Front door for a rail cart's control box: dust-tight, hinged along its top, carrying the operator's devices. 60 a year.

x from the box's middle, seen from the front; z from the floor.

- Box: 510 wide, underside at z = 67. A 4 mm compressed gasket lies between box and door.
- A fixed rail above ends at z = 469. A surrounding hood leaves x = ±296, and its floor is at z = 59.
- Hinges: pivot line at z = 468; M4 clinch nuts for 5.4 holes at x = ±147 and ±173, z = 455. Their friction holds 10 N m in all, and must hold the door at any angle.
- At x = -180: a 52 mm meter at z = 345, and 22 mm devices at z = 278, 220, 160 and 105. Those at 278 and 160 have a locating lug on top.
- Lock: 19 mm body with flats 16 apart, at x = 0, z = 118.
- Prop: holds the open door at 110°. Its steel block, 30 x 30 x 12, is welded on the door's inside at x = 188 to 200, z = 325 to 355. The model at the end still lacks this block.

The fittings weigh 0.7 kg.

Hinge friction sets the sheet. A door of 518 x 404 in 2 mm steel weighs about 3.5 kg. With fittings, 4.2 kg at 0.205 m from the hinge needs 8.4 N m, inside the 10 available. In 3 mm it would need nearly 12 and fall shut.

So thin a sheet needs edges. I laser-cut S235 and fold 14 mm lips at the sides and bottom. They stiffen the door against the gasket and reach 8 past the box's front, 2 clear of its walls, so along them dust has no straight way in. Lips that ended with their bends would leave both bottom corners open, 4 x 4, with a straight way to the gasket. So each lip runs on 1.8 past the end of its bend there, and they meet corner to corner, with a seam of 0.2. I TIG-weld these seams shut, and with them the small hole that is left between the bends; the model shows both open. The top edge stays flat at z = 467, 2 below the fixed rail.

Device holes are 22.3, two of them with a notch 3.2 wide for the lug, so that a key or button cannot turn. The meter gets 52.3. The lock's hole has flats, which take the twist of its handle. Four 5.4 holes take the clinch nuts. Powder coating follows all welding.

The part in FreeCAD (millimetres):

```python
"""Door."""

import math

import FreeCAD as App
import Part
from FreeCAD import Vector

SHEET = 2
SHEET_R = 2
SEAM = 0.2  # the corner seams are welded shut, and drawn open
HINGE_X = 160
HINGE_Z = 468
DOOR_GAP = 1
DOOR_W, DOOR_H, DOOR_LIP = 518, 404, 14
DOOR_TOP = HINGE_Z - DOOR_GAP
HINGE_PX = 26
HINGE_PY = 26
CLINCH_HOLE = 5.4  # for M4
COLUMN_X, METER_Z, KEY_Z, STOP_Z, RESET_Z, LAMP_Z = -180, 345, 278, 220, 160, 105
PANEL_HOLE, NOTCH_W, NOTCH_TO = 22.3, 3.2, 13  # panel hole of IEC 60947-5-1
METER_HOLE = 52
LOCK_Z = 118
LOCK_D = 19
LOCK_FLAT = 16
HINGE_SCREW_X = [s * HINGE_X + t * HINGE_PY / 2 for s in (-1, 1) for t in (-1, 1)]


def face(curves):
    """Face inside a closed chain of curves."""
    return Part.Face(Part.Wire([c.toShape() for c in curves]))


def channel(width, height, t, r):
    """Section of a sheet bent to a U that stands on z = 0: outside sizes, thickness, inner radius."""
    w, c = width / 2, r + t  # the bends are centred at x = +-(w - c), z = c

    def line(x1, z1, x2, z2):
        return Part.LineSegment(Vector(x1, 0, z1), Vector(x2, 0, z2))

    def corner(side, radius):
        x, d = w - c, radius * math.sqrt(0.5)
        return Part.Arc(
            Vector(side * (x + radius), 0, c),
            Vector(side * (x + d), 0, c - d),
            Vector(side * x, 0, c - radius),
        )

    return face([
        line(-w, height, -w, c),
        corner(-1, c),
        line(c - w, 0, w - c, 0),
        corner(1, c),
        line(w, c, w, height),
        line(w, height, w - t, height),
        line(w - t, height, w - t, c),
        corner(1, r),
        line(w - c, t, c - w, t),
        corner(-1, r),
        line(t - w, c, t - w, height),
        line(t - w, height, -w, height),
    ])


def holes(d, places):
    """Round holes, to cut from the sheet."""
    return [Part.makeCylinder(d / 2, 2 * SHEET, Vector(x, y, -SHEET)) for x, y in places]


def lock_hole(x, y):
    """Round hole with two flats."""
    r, a = LOCK_D / 2 + 0.1, LOCK_FLAT / 2 + 0.1
    b = math.sqrt(r**2 - a**2)
    p = [Vector(a, b, 0), Vector(-a, b, 0), Vector(-a, -b, 0), Vector(a, -b, 0)]
    profile = face([
        Part.Arc(p[0], Vector(0, r, 0), p[1]),
        Part.LineSegment(p[1], p[2]),
        Part.Arc(p[2], Vector(0, -r, 0), p[3]),
        Part.LineSegment(p[3], p[0]),
    ])
    return profile.translated(Vector(x, y, -SHEET)).extrude(Vector(0, 0, 2 * SHEET))


def notched_hole(x, y):
    """Panel hole with a notch at the top."""
    r, a = PANEL_HOLE / 2, NOTCH_W / 2
    b = math.sqrt(r**2 - a**2)
    p = [Vector(-a, b, 0), Vector(-a, NOTCH_TO, 0), Vector(a, NOTCH_TO, 0), Vector(a, b, 0)]
    profile = face([
        Part.LineSegment(p[0], p[1]),
        Part.LineSegment(p[1], p[2]),
        Part.LineSegment(p[2], p[3]),
        Part.Arc(p[3], Vector(0, -r, 0), p[0]),
    ])
    return profile.translated(Vector(x, y, -SHEET)).extrude(Vector(0, 0, 2 * SHEET))


def door_cutouts():
    """Holes of the door, seen from inside: x mirrored, y the height above the floor."""
    cuts = [lock_hole(0, LOCK_Z)]
    cuts += holes(METER_HOLE + 0.3, [(-COLUMN_X, METER_Z)])
    cuts += holes(PANEL_HOLE, [(-COLUMN_X, z) for z in (STOP_Z, LAMP_Z)])
    cuts += [notched_hole(-COLUMN_X, z) for z in (KEY_Z, RESET_Z)]
    cuts += holes(CLINCH_HOLE, [(x, HINGE_Z - HINGE_PX / 2) for x in HINGE_SCREW_X])
    return cuts


bend, low = SHEET_R + SHEET, DOOR_TOP - DOOR_H

# drawn on its face, with lips at the sides and the bottom
section = channel(DOOR_W, DOOR_LIP, SHEET, SHEET_R)
sides = section.translated(Vector(0, low + bend, 0)).extrude(Vector(0, DOOR_H - bend, 0))

section = channel(2 * DOOR_H, DOOR_LIP, SHEET, SHEET_R)
section = section.rotated(Vector(0, 0, 0), Vector(0, 0, 1), 90)
section = section.translated(Vector(bend - DOOR_W / 2, low + DOOR_H, 0))
bottom = section.extrude(Vector(DOOR_W - 2 * bend, 0, 0))
bottom = bottom.common(Part.makeBox(DOOR_W, DOOR_TOP, DOOR_LIP, Vector(-DOOR_W / 2, 0, 0)))

# above the bends the lips meet corner to corner, and are welded
lips = [
    Part.makeBox(SHEET, DOOR_H - SHEET - SEAM, DOOR_LIP - bend, Vector(x, low + SHEET + SEAM, bend))
    for x in (-DOOR_W / 2, DOOR_W / 2 - SHEET)
]
lips.append(
    Part.makeBox(
        DOOR_W - 2 * (SHEET + SEAM), SHEET, DOOR_LIP - bend,
        Vector(SHEET + SEAM - DOOR_W / 2, low, bend),
    )
)

door = sides.multiFuse([bottom] + lips).removeSplitter()
door = door.cut(door_cutouts()).removeSplitter()

result = door
Part.show(result)
```
